A chair's cloth seat hangs from two 25 mm aluminium rails, each in a sewn sleeve whose seam runs 40 mm from the rail's centre. Something is needed between cloth and rail to stop them rubbing, because with a 1,000 N sitter the cloth pulls on each rail with about 1,900 N and sand gets in. The seat is 346 mm deep with 10 mm of binding tape at each end, the rail has to be threaded through the finished sleeve, and 100,000 are wanted yearly.

Spread over the rail's width, the pull is 1,900 N / (25 x 326 mm) = 0.23 MPa. Soft sheet will squash noticeably at that, so I treat this as a layer against rubbing and not as a cushion.

It is 2 mm closed-cell EVA, which doesn't soak up water. Thicker sheet would take room from the rail as it is threaded.

The sheet goes round the rail and 24 mm along each side toward the seam. It ends about 13 mm short of the seam, so the two rows of stitching and the cloth's crease stay thin. Its length is 326 mm, which fits between the tapes.

Flat, it is a rectangle of about 326 x 100 mm, die-cut from foam sheet and sewn to the seat before the sleeve is closed.

The model, in FreeCAD:

```python
"""Sleeve liner."""

from math import asin, atan2, cos, degrees, hypot, radians, sin

import FreeCAD as App
import Part
from FreeCAD import Vector

TUBE_D = 25
CLOTH_T = 1
SEAM_GAP = 0.1
SEAM_SET_IN = 40  # tube centre to the seam of its sleeve
BINDING_W = 10  # on each face of the cloth
SEAT_DEPTH = 346
SEAT_DROP = 5  # the web lies so far under the rails' centres
LINER_T = 2
LINER_FLANK = 24  # from the rail toward the seam
TUBE_R = TUBE_D / 2


def sleeve_wrap(inside_r, drop):
    """The turn of a cloth round the tube, from the web and back to the seam; negative is clockwise."""
    r, low = inside_r + CLOTH_T / 2, drop + CLOTH_T + SEAM_GAP
    rise = degrees(asin(r / hypot(SEAM_SET_IN, drop)) + atan2(drop, SEAM_SET_IN))
    back = degrees(asin(r / hypot(SEAM_SET_IN, low)) - atan2(low, SEAM_SET_IN))
    return -180 - rise - back


def on_wrap(r, turn, flank=0):
    """The point at a turn from the top of the tube, and so far on along the tangent."""
    a = radians(turn)
    return Vector(flank * cos(a) - r * sin(a), 0, flank * sin(a) + r * cos(a))


SEAT_WRAP = sleeve_wrap(TUBE_R + LINER_T, SEAT_DROP)
LINER_L = SEAT_DEPTH - 2 * BINDING_W
LINER_OUTER_R = TUBE_R + LINER_T

# foam sheet, sewn to the flat seat; the sleeve opens to 40 mm for threading
outer_start = on_wrap(LINER_OUTER_R, 0, -LINER_FLANK)
outer_top = on_wrap(LINER_OUTER_R, 0)
outer_mid = on_wrap(LINER_OUTER_R, SEAT_WRAP / 2)
outer_low = on_wrap(LINER_OUTER_R, SEAT_WRAP)
outer_end = on_wrap(LINER_OUTER_R, SEAT_WRAP, LINER_FLANK)
inner_end = on_wrap(TUBE_R, SEAT_WRAP, LINER_FLANK)
inner_low = on_wrap(TUBE_R, SEAT_WRAP)
inner_mid = on_wrap(TUBE_R, SEAT_WRAP / 2)
inner_top = on_wrap(TUBE_R, 0)
inner_start = on_wrap(TUBE_R, 0, -LINER_FLANK)

profile = Part.Wire([
    Part.LineSegment(outer_start, outer_top).toShape(),
    Part.Arc(outer_top, outer_mid, outer_low).toShape(),
    Part.LineSegment(outer_low, outer_end).toShape(),
    Part.LineSegment(outer_end, inner_end).toShape(),
    Part.LineSegment(inner_end, inner_low).toShape(),
    Part.Arc(inner_low, inner_mid, inner_top).toShape(),
    Part.LineSegment(inner_top, inner_start).toShape(),
    Part.LineSegment(inner_start, outer_start).toShape(),
])
profile.translate(Vector(0, -LINER_L / 2, 0))
liner = Part.Face(profile).extrude(Vector(0, LINER_L, 0))

result = liner
Part.show(result)
```
